This cover closes the front of a robot's equipment cabinet from 237 to 640 mm above the floor. The cabinet is 570 wide with 68 mm corner radii; side panels begin 82.3 mm behind the front plane. The frame lies 1.5 mm inside and has M3 threads 170 either side of the middle at 531 and 628 up, and on both flanks 77 behind the front at 450 and 628.

Seen from the front, the cover takes: a hatch in a 397 × 249 opening from 276 up; a stop-button well in a 64 mm hole with two 5 mm keys, top and bottom, 69 over both slots, 111 left and 576 up; a round-ended 70 × 20 data window 2 right, 585 up; a buzzer 120 right, 576 up, with a 14 mm hole behind it for its lead, its two screws 24 out and up, and 24 in and down; and corner lights 18 high, 556 up, from 10° to 85° round from the side. 60 a year.

Everything here is a hole in a thin skin, so I cut it all in one flat sheet of 1.5 mm DC01 and then roll the two corners to 66.5 mm inside. Laser cutting makes the many openings cheap, and a change to one costs only a new program.

The front is flat for 434 mm. The hatch opening leaves 18.5 mm of flat on each side before the bend begins, so rolling doesn't pull its edges. Below it a 39 mm strip ties the two sides together.

Eight M3 screws hold the cover. Those on the flanks sit 4.7 mm from the sheet's end, because the side panel starts 0.6 mm further on. That leaves 3 mm of metal beside the hole, enough for a cover.

Edges are broken by 0.3 on both sides, except at the round holes and the stop well's hole. That one stays square so that a snap-in well can catch behind it. White powder coating finishes it.

The model, in CadQuery:

```python
"""Front cover, in its place on the robot: Z is the height above the floor, Y = 0 the cabinet's middle and Y = -373 the front plane."""

import cadquery as cq

WIDTH, LENGTH, CORNER = 570, 746, 68  # plan of the cabinet
DECK = 640  # above the floor, with the ground clearance
CLEAR = {2: 2.4, 2.5: 2.9, 3: 3.4, 4: 4.5, 5: 5.5, 6: 6.6, 8: 9, 10: 11}  # ISO 273 clearance holes
EDGE_BREAK = 0.3  # brushed onto the cut edges of covers and plates that a hand meets

SHEET = 1.5
SEAM_Y = 291
SEAM = 0.6
HALF_W, HALF_L = WIDTH / 2, LENGTH / 2
CORNER_AT = (HALF_W - CORNER, HALF_L - CORNER)
LENS_H = 18
LENS_FROM = 10
LENS_TO = 85
CABINET_LENS_Z = 556

CABINET_LOW = 237
TOP_SCREW_Z = 628
LEG_SCREW_Z = 450
LEG_SCREW_Y = 296
FRONT_SCREW_X = 170
LINTEL_Z = 528
HATCH_W = 397
HATCH_LOW = 276
HATCH_HIGH = 525
STOP_AT = (-111, 576)
GUARD_HOLE = 64
GUARD_KEY = 5
WINDOW_AT = (2, 585)
WINDOW = (70, 20)
GRILLE_AT = (120, 576)
GRILLE_SCREWS = 24


def end_shell(z0, z1, lens_z):
    x, y = CORNER_AT
    end = -SEAM_Y - SEAM / 2
    inner_w, inner_l = HALF_W - SHEET, HALF_L - SHEET
    shell = (
        cq.Workplane("XY", origin=(0, 0, z0))
        .moveTo(-HALF_W, end)
        .lineTo(-HALF_W, -y)
        .tangentArcPoint((-x, -HALF_L), relative=False)
        .lineTo(x, -HALF_L)
        .tangentArcPoint((HALF_W, -y), relative=False)
        .lineTo(HALF_W, end)
        .lineTo(inner_w, end)
        .lineTo(inner_w, -y)
        .tangentArcPoint((x, -inner_l), relative=False)
        .lineTo(-x, -inner_l)
        .tangentArcPoint((-inner_w, -y), relative=False)
        .lineTo(-inner_w, end)
        .close()
        .extrude(z1 - z0)
    )
    # the lens angles run from the side toward the front
    lens = (
        cq.Workplane("XY", origin=(x, -y, lens_z - LENS_H / 2))
        .moveTo(0, 0)
        .polarLine(2 * CORNER, -LENS_FROM)
        .polarLineTo(2 * CORNER, -LENS_TO)
        .close()
        .extrude(LENS_H)
    )
    return shell.cut(lens).cut(lens.mirror("YZ"))


def is_cut_edge(edge):
    """Edges along the sheet's two sides, without those across its thickness and the bend lines."""
    bend = edge.BoundingBox().zlen > DECK - CABINET_LOW - 1 and edge.Center().y < -CORNER_AT[1] + 1
    return edge.Length() > 2 * SHEET and not bend


# the front face: X to the right, Y up, Z out
front = cq.Workplane("XZ", origin=(0, -HALF_L, 0))

cover = (
    end_shell(CABINET_LOW, DECK, CABINET_LENS_Z)
    .copyWorkplane(front)
    .pushPoints([(0, (HATCH_LOW + HATCH_HIGH) / 2)])
    .rect(HATCH_W, HATCH_HIGH - HATCH_LOW)
    .cutBlind(-SHEET)
    .copyWorkplane(front)
    .pushPoints([WINDOW_AT])
    .slot2D(*WINDOW)
    .cutBlind(-SHEET)
)
cover = cover.edges().filter(is_cut_edge).chamfer(EDGE_BREAK)

# the guard's barbs catch behind a square edge
cover = (
    cover.copyWorkplane(front)
    .pushPoints([STOP_AT])
    .circle(GUARD_HOLE / 2)
    .cutBlind(-SHEET)
    .copyWorkplane(front)
    .pushPoints([STOP_AT])
    .rect(GUARD_KEY + 0.6, GUARD_HOLE + 5)
    .cutBlind(-SHEET)
    .copyWorkplane(front)
    .pushPoints([GRILLE_AT])
    .circle(7)
    .cutBlind(-SHEET)
)

face_screws = [(x * FRONT_SCREW_X, z) for x in (-1, 1) for z in (TOP_SCREW_Z, LINTEL_Z + 3)]
grille_screws = [(GRILLE_AT[0] + k * GRILLE_SCREWS, GRILLE_AT[1] + k * GRILLE_SCREWS) for k in (-1, 1)]
cover = (
    cover.copyWorkplane(front)
    .pushPoints(face_screws + grille_screws)
    .circle(CLEAR[3] / 2)
    .cutBlind(-SHEET)
)

leg_screws = (
    cq.Workplane("YZ")
    .pushPoints([(-LEG_SCREW_Y, z) for z in (TOP_SCREW_Z, LEG_SCREW_Z)])
    .circle(CLEAR[3] / 2)
    .extrude(WIDTH, both=True)
)

result = cover.cut(leg_screws)
```
